The lift-off cover of a tape mounter keeps ultraviolet light off the tape and fingers off its rollers, and this part closes its right side; 60 a year. With y from the machine's front and z from the bench, it fits inside a bent hood of 5 mm amber acrylic, whose inner faces run from (19, 310) up to (19, 427), (281, 567) and (833, 567) and down to (833, 135), with inside radii of 20, 20 and 6 mm. Moving parts reach 202 mm from the machine's middle and the hood ends at 210 mm; below lies a control cabinet with its top at z = 283 (284.5 from y = 250 to 450), which swings open and sweeps back to y = 683, and a fixed rest at y = 127.5 to 152.5, z = 299 carries part of the cover's 70 N.

A flat sheet is enough here, because the hood has all the bends. I cut it by laser from the hood's own 5 mm amber acrylic, so it filters the same light and can be cemented along its edge. Set flush with the hood's end, it clears the moving parts by 3 mm.

- **Upper outline:** follows the hood's inner faces and radii, so the cement joint is closed all along.
- **Lower edge:** at 288 mm from y = 19 to 708, which leaves 3.5 to 5 mm over the cabinet's top, too little for a finger. At the front the wall therefore reaches 22 mm below the hood's edge. Level with that edge, at 310 mm, it would leave a gap of up to 27 mm, which a finger can enter.
- **Tail:** behind y = 708 the wall runs down to 135 mm like the hood's rear. It starts 25 mm behind the cabinet's sweep.
- **Notch:** from y = 124 to 156 the lower edge rises to 299 mm, and there the wall stands on the rest, with 3.5 mm free on each side of it. The notch's upper corners have radii of 2 mm, which end before the rest begins. Even the whole 70 N would press the wall with only 70 / (25 × 5) = 0.56 N/mm².

The part in OpenSCAD (millimetres):

```openscad
// Right wall.

$fn = 96;

SHEET_EPS = 1e-9;
ACRYLIC = 5;
COVER_Y = [14, 838];
COVER_TOP = 572;
COVER_HEM = 310;
COVER_KNEE = 430;
COVER_BROW = 280;
COVER_TAIL = 135;
COVER_LINE = [
    [COVER_Y[1], COVER_TAIL],
    [COVER_Y[1], COVER_TOP, 6],
    [COVER_BROW, COVER_TOP, 20],
    [COVER_Y[0], COVER_KNEE, 20],
    [COVER_Y[0], COVER_HEM]
];
SILL = 283;
REST_Y = 140;
REST_TOP = 299;

function span(size, middle = 0) = [middle - size / 2, middle + size / 2];

function spot(p) = [p[0], p[1]];
function unit(v) = v / norm(v);
function radius(p) = len(p) > 2 ? p[2] : 0;

// The points of an arc of radius r that rounds the corner here, between the unit vectors back and on.
function arc(here, back, on, r) =
    let (
        half = acos(back * on) / 2,
        centre = here + unit(back + on) * r / sin(half),
        start = here + back * r / tan(half) - centre,
        from = atan2(start[1], start[0]),
        sweep = (cross(back, on) < 0 ? 1 : -1) * (180 - 2 * half),
        n = ceil($fn * abs(sweep) / 360)
    )
    [for (i = [0 : n]) centre + r * [cos(from + sweep * i / n), sin(from + sweep * i / n)]];

// A face through the corners [u, v] or [u, v, radius].
module outline(points) {
    n = len(points);
    polygon([
        for (k = [0 : n - 1])
            let (
                here = spot(points[k]),
                back = unit(spot(points[(k + n - 1) % n]) - here),
                on = unit(spot(points[(k + 1) % n]) - here),
                r = radius(points[k])
            )
            each (r > SHEET_EPS ? arc(here, back, on, r) : [here])
    ]);
}

// The inner face of a sheet that follows line and bends to the left, t thick.
// A third number at a corner is its inside radius.
function inside(line, t) =
    let (
        last = len(line) - 2,
        ways = [for (k = [0 : last]) unit(spot(line[k + 1]) - spot(line[k]))]
    )
    [
        for (k = [0 : last + 1])
            let (
                come = ways[max(k - 1, 0)],
                go = ways[min(k, last)],
                there = spot(line[k]) + [-come[1] - go[1], come[0] + go[0]] * t / (1 + come * go)
            )
            [there[0], there[1], radius(line[k])]
    ];

notch = span(32, REST_Y);  // the wall stands on the rest in it
tail = 708;
low = SILL + 5;

module wall() {
    rotate([90, 0, 90])
        linear_extrude(height = ACRYLIC)
            outline(concat(inside(COVER_LINE, ACRYLIC), [
                [COVER_Y[0] + ACRYLIC, low],  // below the hood's front edge
                [notch[0], low],
                [notch[0], REST_TOP, 2],
                [notch[1], REST_TOP, 2],
                [notch[1], low],
                [tail, low, 4],
                [tail, COVER_TAIL]
            ]));
}

wall();
```
